The front of a robot's radio box needs a lid. Positions are from the box's centre, as seen from the front.

- Box: 216 x 296 mm with 10 mm corners. The top right corner is cut off, 72 mm across and 68 mm down.
- Six bosses for 2.9 mm self-tapping screws at (-100, -140), (100, -140), (-100, 0), (-100, 140), (32, 140) and (100, 76).
- A 915 MHz aerial, 20 x 100 mm, is stuck upright to the lid's inner face, centred at (-78, 80), and must radiate through it.
- A stick-on light bar, 94 x 12 mm, is centred at (-6, 62) outside. Its thin lead goes inside.
- A push-in breather, for an 8 mm hole in a 3 mm panel, goes in the upper half, clear of aerial and light.
- Stands upright in sun and rain. Five a year.

The aerial rules out metal, which would shield it. I take 3 mm ABS sheet, the thickness that the breather needs, with a UV-resistant ASA layer on its outer side, because bare ABS turns brittle in the sun. I cut it flat on a router; a laser would melt the edges and give off hydrogen cyanide. No tool is needed for five a year.

The outline follows the box exactly, cut corner included, so no edge stands out to catch a cane.

Six 3.4 mm holes leave the 2.9 mm screws a little play on their bosses.

The light's lead passes through a 6 mm hole at (-6, 62), in the middle of the bar. The bar sticks down all round it and keeps the rain out.

The breather's 8 mm hole is at (31, 108), in the free area between the light and the sloping edge, far from the aerial on the other side.

The model, in build123d:

```python
"""Case cover."""

from build123d import *

CLEAR = {3: 3.4, 4: 4.5, 5: 5.5, 6: 6.6, 8: 9, 10: 11}  # clearance holes, ISO 273
CASE_SIZE = (216, 296, 42)
CASE_CORNER = (72, 68)
CASE_WALL = 3
CASE_R = 10
CASE_SCREWS = [(-100, -140), (100, -140), (-100, 140), (32, 140), (100, 76), (-100, 0)]
LIGHT_AT = (-6, 62)
CASE_VENT_AT, CASE_VENT_D = (31, 108), 8
Z = Vector(0, 0, 1)
STANDING = (Align.CENTER, Align.CENTER, Align.MIN)


def aim(at, way, across=None):
    """A place whose z points along way."""
    return Plane(at, x_dir=across, z_dir=way).location


def drill(d, depth, way, places):
    """Holes that start at the places and run along way."""
    with Locations(*[aim(p, way) for p in places]):
        Cylinder(d / 2, depth, align=STANDING, mode=Mode.SUBTRACT)


def case_outline(inset=0):
    """A rectangle with its top right corner cut off."""
    x, y = CASE_SIZE[0] / 2, CASE_SIZE[1] / 2
    with BuildSketch() as outline:
        Polygon((-x, -y), (x, -y), (x, y - CASE_CORNER[1]), (x - CASE_CORNER[0], y), (-x, y), align=None)
        fillet(outline.vertices(), CASE_R)
        if inset:
            offset(amount=-inset)
    return outline.sketch


with BuildPart() as plate:
    extrude(case_outline(), amount=CASE_WALL)
    drill(CLEAR[3], CASE_WALL, Z, CASE_SCREWS)
    drill(6, CASE_WALL, Z, [LIGHT_AT])  # the light's lead
    drill(CASE_VENT_D, CASE_WALL, Z, [CASE_VENT_AT])

result = plate.part
```
